- Presses the end of a curved spring strip against its seat under a plate.
- Datum: plate edge x = 0, inward positive; underside of the strip's crown z = 0.
- Strip: 12.7 wide, hollow up, 0.1 thick, ending at x = 14.5. It folds down 95° and must flatten and bend freely up to x = 5.5.
- In the plate: an M2 thread at x = 8.5 and a 2 mm peg at x = 12.5, reaching down to z = -2.5. The screw is 5 long.
- A frame beam lies below the strip up to x = 4. A notch in its top, 14 wide and 4 deep, gives way to the folding strip and its lead.
- One 0.6 lead runs along x under the strip, 3 to the left of centre at half of the places and 3 to the right at the others.
- The folded strip brings 24 N mm.
- 160 a year for twenty models.

The strip has to flatten as it folds, so the jaw may not grip its edges. A flat face that touches only the crown allows this.

I mill it from 6061-T6 as a block 10 mm long, 12.5 mm wide and 2.5 mm thick. It runs from x = 4.5 to 14.5, which keeps it 0.5 mm inward of the beam. A 1 mm radius at the mouth brings the start of the flat to x = 5.5, and the strip bends over it without a sharp edge.

One screw is enough, since the peg stops the jaw turning about it. The folded strip tips the jaw, whose inner end then bears on the seat: 24 N mm over the 6 mm from the screw to that end is 4 N, which the screw holds easily. The screw hole is 2.4 mm and countersunk, so the head stays flush. The peg's hole is also 2.4 mm and goes through.

Two grooves, 1 mm wide and 0.9 mm deep, lie 3 mm each side of centre. One shape then serves both lead positions.

The part in FreeCAD (millimetres):

```python
"""Body clamp. A flat jaw, grooved for the lead; the top plate's edge is at x = 0"""

import FreeCAD as App
import Part
from FreeCAD import Vector

M2_CLEAR = 2.4
M2_SINK = 4.5
SET_BACK = 5.5
BODY_GRIP, BODY_SCREW_X, PEG_X = 14.5, 8.5, 12.5  # from the top plate's edge
BODY_CLAMP_W, BODY_CLAMP_T = 12.5, 2.5
MOUTH_R = 1
GROOVE_W, GROOVE_DEPTH, GROOVE_Y = 1, 0.9, 3  # way for a wing lead

x_min = SET_BACK - MOUTH_R
clamp = Part.makeBox(BODY_GRIP - x_min, BODY_CLAMP_W, BODY_CLAMP_T,
                     Vector(x_min, -BODY_CLAMP_W / 2, -BODY_CLAMP_T))
mouth = [e for e in clamp.Edges
         if abs(e.CenterOfMass.x - x_min) < 1e-6 and abs(e.CenterOfMass.z) < 1e-6]
clamp = clamp.makeFillet(MOUTH_R, mouth)

for y in (-GROOVE_Y, GROOVE_Y):
    groove = Part.makeBox(2 * BODY_GRIP, GROOVE_W, GROOVE_DEPTH,
                          Vector(-BODY_GRIP, y - GROOVE_W / 2, -GROOVE_DEPTH))
    clamp = clamp.cut(groove)

for x in (BODY_SCREW_X, PEG_X):
    hole = Part.makeCylinder(M2_CLEAR / 2, BODY_CLAMP_T + 2, Vector(x, 0, -BODY_CLAMP_T - 1))
    clamp = clamp.cut(hole)

# 90 degree countersink, open at the bottom
sink = Part.makeCone(M2_SINK / 2, M2_CLEAR / 2, (M2_SINK - M2_CLEAR) / 2,
                     Vector(BODY_SCREW_X, 0, -BODY_CLAMP_T))
clamp = clamp.cut(sink)

result = clamp
Part.show(result)
```
